Final gear and output shaft of a steering servo. Heights in mm from the servo's bottom face.

- Two ball bearings, 6 mm bore, at 10.3 to 12.8 and 20.85 to 23.35, pressed on; inner rings 7.1 across.
- An O-ring of 0.8 cord seals on the 6 mm shaft, centred at 23.85.
- Car horns: 25-tooth spline, 5.9 across, from 24.4 to 28.8, with an M3 screw 5 deep.
- Steel pinion: 10 teeth, module 0.4, 20°, shift 0.4, axis 10.16 away, teeth from 13.15 to 18.45. Reduction 4.1:1.
- A wheel turns above the gear, from 18.45 to 20.55. Its tips pass 3.53 from the shaft's axis, so the hub must stay inside that. The gear chamber is 17.1 wide.
- A magnet holder with a 3.95 stem, 2.5 long, is glued in from below, up to the shaft's end at 9.9.
- Stall torque 2.26 N m, with 113 N of link pull at 26.8.
- Mass matters. 1,500 a year.

Teeth, bearing seats and a horn spline that is refitted often need a strong metal that can be hardened and resists rust, so gear and shaft are one piece of stainless 420. The teeth are hardened and the journals ground to 6.005 mm for the press.

Forty-one teeth of module 0.4 give the ratio. A shift of -0.5 suits the 10.16 mm centres and keeps the tips at 16.8 mm, inside the chamber. The tooth force is 2.26 N m / 8.17 mm = 277 N, so the face takes 4.9 mm of the pinion's length and stays 0.4 mm below the next wheel.

Steel is heavy. A ring-shaped hollow, 3.5 mm deep, takes out 2.5 g and leaves a 1.4 mm web and 1.1 mm under the teeth. The 4 mm bore for the magnet holder runs on to 9.5 mm depth. It stops 2.6 mm short of the horn screw's drill point, so no water gets through the shaft.

The part in build123d (millimetres):

```python
"""Output gear. Gear, shaft and spline in one piece; z = 0 is the servo's bottom face."""

import math
from build123d import *

LEAD_IN = 0.3
DECK = 12.8
BEARING_BORE = 6
JOURNAL_D = BEARING_BORE + 0.005
UPPER_BEARING = 20.85
OUTPUT_GEAR_Z, OUTPUT_GEAR_W, HUB_D = 13.15, 4.9, 6.7
SPLINE_D, SPLINE_FROM, SPLINE_TOP, SPLINE_CHAMFER = 5.9, 24.4, 28.8, 0.3  # 25-tooth servo horn spline
SPLINE_TEETH, SPLINE_DEPTH, SPLINE_POINT = 25, 0.3, 0.4
HORN_THREAD_D, HORN_THREAD_L, HORN_CORE_D, HORN_CORE_L, HORN_SINK_D = 3, 5, 2.5, 6, 3.6  # M3 horn screw
TAIL_Z, TAIL_BORE_D, TAIL_BORE_L = 9.9, 4, 9.5
HOLLOW_R, HOLLOW_W, HOLLOW_H = 4.9, 3, 3.5  # a ring-shaped hollow under the gear saves mass
MESHES = [
    (0.3, 8, 0.35, 21, -0.35),
    (0.3, 8, 0.35, 23, -0.45),
    (0.3, 14, 0.2, 40, -0.2),
    (0.3, 12, 0.2, 41, 0.6),
    (0.4, 10, 0.4, 41, -0.5),  # module, the steel pinion's teeth and shift, this gear's teeth and shift
]
WHEELS = [dict(module=m, teeth=z, shift=x) for m, _, _, z, x in MESHES]
PRESSURE_ANGLE = 20
BACKLASH = 0.01
ON_BASE = (Align.CENTER, Align.CENTER, Align.MIN)


def polar(origin, distance, angle):
    return (origin[0] + distance * math.cos(math.radians(angle)), origin[1] + distance * math.sin(math.radians(angle)))


def involute(angle):
    return math.tan(angle) - angle


def tip_d(gear):
    return gear["module"] * (gear["teeth"] + 2 + 2 * gear["shift"])


def root_d(gear):
    return gear["module"] * (gear["teeth"] - 2.5 + 2 * gear["shift"])


def tooth_flank(gear, outside=None, inside=None):
    """Radius and half angle of a tooth at its root, and at the foot, middle and tip of its involute."""
    module, teeth, pressure = gear["module"], gear["teeth"], math.radians(PRESSURE_ANGLE)
    base, tip, root = module * teeth / 2 * math.cos(pressure), (outside or tip_d(gear)) / 2, (inside or root_d(gear)) / 2
    at_base = (math.pi / 2 + 2 * gear["shift"] * math.tan(pressure) - BACKLASH / module) / teeth + involute(pressure)
    half = lambda r: math.degrees(at_base - involute(math.acos(min(base / r, 1))))
    foot = base if base > root + 0.02 else root
    return [(r, half(r)) for r in (root, foot, (foot + tip) / 2, tip)]


def toothed(gear, outside=None, inside=None):
    """The outline of a spur gear with a tooth on +X; outside and inside cut its teeth short."""
    root, foot, middle, tip = tooth_flank(gear, outside, inside)
    pitch = 360 / gear["teeth"]
    with BuildSketch(mode=Mode.PRIVATE) as outline:
        with BuildLine():
            for k in range(gear["teeth"]):
                point = lambda level, side, tooth=k: polar((0, 0), level[0], tooth * pitch + side * level[1])
                for side in (-1, 1):
                    if foot != root:
                        Line(point(root, side), point(foot, side))
                    ThreePointArc(point(foot, side), point(middle, side), point(tip, side))
                ThreePointArc(point(tip, -1), point(tip, 0), point(tip, 1))
                ThreePointArc(point(root, 1), point(root, 0, k + 0.5), point(root, -1, k + 1))
        make_face()
    return outline.sketch


def spline_outline():
    """Corners of the spline's section: V-teeth, whose points the turned diameter cuts off."""
    root, pitch = SPLINE_D / 2 - SPLINE_DEPTH, 360 / SPLINE_TEETH
    return [polar((0, 0), root + (k % 2) * SPLINE_POINT, k * pitch / 2) for k in range(2 * SPLINE_TEETH)]


def level(z):
    return Plane.XY.offset(z)


journal, hub, spline = JOURNAL_D / 2, HUB_D / 2, SPLINE_D / 2
with BuildPart() as shaft:
    # Lower journal, hub, upper journal and the spline's blank
    with BuildSketch(Plane.XZ):
        Polygon((0, TAIL_Z), (journal - LEAD_IN, TAIL_Z), (journal, TAIL_Z + LEAD_IN),
                (journal, DECK), (hub, DECK), (hub, UPPER_BEARING), (journal, UPPER_BEARING), (journal, SPLINE_FROM - 0.1), (spline, SPLINE_FROM),
                (spline, SPLINE_TOP - SPLINE_CHAMFER), (spline - SPLINE_CHAMFER, SPLINE_TOP), (0, SPLINE_TOP), align=None)
    revolve(axis=Axis.Z)
    with BuildSketch(level(SPLINE_FROM)):
        Circle(hub)
        Polygon(*spline_outline(), align=None, mode=Mode.SUBTRACT)
    extrude(amount=SPLINE_TOP - SPLINE_FROM, mode=Mode.SUBTRACT)
    extrude(toothed(WHEELS[4]).moved(Pos(Z=OUTPUT_GEAR_Z)), amount=OUTPUT_GEAR_W, dir=(0, 0, 1))
    # M3 thread for the horn screw, with its drill point
    point = HORN_CORE_D / 2 / math.tan(math.radians(59))
    thread, core, sink = HORN_THREAD_D / 2, HORN_CORE_D / 2, HORN_SINK_D / 2
    with BuildSketch(Plane.XZ.shift_origin((0, 0, SPLINE_TOP))):
        Polygon((0, 0), (0, -HORN_CORE_L - point), (core, -HORN_CORE_L), (core, -HORN_THREAD_L), (thread, -HORN_THREAD_L), (thread, thread - sink), (sink, 0), align=None)
    revolve(axis=Axis.Z, mode=Mode.SUBTRACT)
    # Hollow under the gear, and the bore that takes the magnet's holder
    with BuildSketch(level(OUTPUT_GEAR_Z)):
        Circle(HOLLOW_R + HOLLOW_W / 2)
        Circle(HOLLOW_R - HOLLOW_W / 2, mode=Mode.SUBTRACT)
    extrude(amount=HOLLOW_H, mode=Mode.SUBTRACT)
    with Locations((0, 0, TAIL_Z)):
        Cylinder(TAIL_BORE_D / 2, TAIL_BORE_L, align=ON_BASE, mode=Mode.SUBTRACT)

result = shaft.part
```
